Three servo motors behind a robot's elbow sit under a sheet steel cover, and this piece closes its rear. The two folded shells that it joins are 1.5 mm thick and together form an outline 323 mm wide and 395 mm high outside, with each corner cut off at 45° by 87 mm and bends of 7.5 mm outside radius; the motors' encoder caps end only 2 mm inside the shells' rear edge. It carries no load, works in dust and oil mist, and must let warm air and condensed water out at the bottom; 1,500 are made a year.

With the encoder caps 2 mm away there is no room for a panel dished or ribbed inward, and one pressed outward takes a further operation for a cover that carries no load, so the end is a flat sheet. It is laser-cut from 1.5 mm DC01, the shells' own thickness, so both sides of the seam heat alike in welding.

Its outline follows the shells' outside, with 7.5 mm corner radii. It lies on their rear edges and the weld runs round the rim, outside the space that the motors need.

Four 10 mm holes sit near the lower corners, 18 mm in from the shells' inner faces. They let the cover breathe, and the upper half stays closed to falling dirt. They don't drain it: their lowest edges are 13 mm above the cover's floor, and with the forearm level water would stand that deep. So the sheet's bottom edge has two notches 10 mm wide and 8 mm deep, 50 mm to each side of the middle. The shells' edge covers 1.5 mm of that depth and 6.5 mm stays open above the floor. The weld stops at each notch, so that water runs out over the shells' edge.

The price of the flat sheet is that a hard push in the middle can touch an encoder cap. The cover must not be used as a handhold.

The part in CadQuery (millimetres):

```python
"""Cover end, drawn lying flat: X runs across the cover, Y up it and Z toward the motors."""

import math
import cadquery as cq

COVER_Y = 160
COVER_Z = 196
COVER_FACET = 86
COVER_T = 1.5
COVER_R = 6


def cover_corners(grow):
    """The corners of the motor cover's inside, moved outward by grow, anticlockwise from the bottom."""
    y, z, facet = COVER_Y + grow, COVER_Z + grow, COVER_FACET + grow * (2 - math.sqrt(2))
    half = [(y - facet, -z), (y, facet - z), (y, z - facet), (y - facet, z)]
    return half + [(-a, -b) for a, b in half]


end = (
    cq.Workplane("XY")
    .polyline(cover_corners(COVER_T))
    .close()
    .extrude(COVER_T)
    .edges("|Z")
    .fillet(COVER_R + COVER_T)
)

vents = (
    cq.Workplane("XY")
    .pushPoints([(y, z) for y, z in cover_corners(-18) if z < 0])
    .circle(10 / 2)
    .extrude(COVER_T)
)

# notches 8 mm deep drain the cover's floor; the weld stops at each
notches = (
    cq.Workplane("XY")
    .pushPoints([(-50, -COVER_Z - COVER_T), (50, -COVER_Z - COVER_T)])
    .box(10, 2 * 8, 4 * COVER_T)
)

result = end.cut(vents).cut(notches)
```
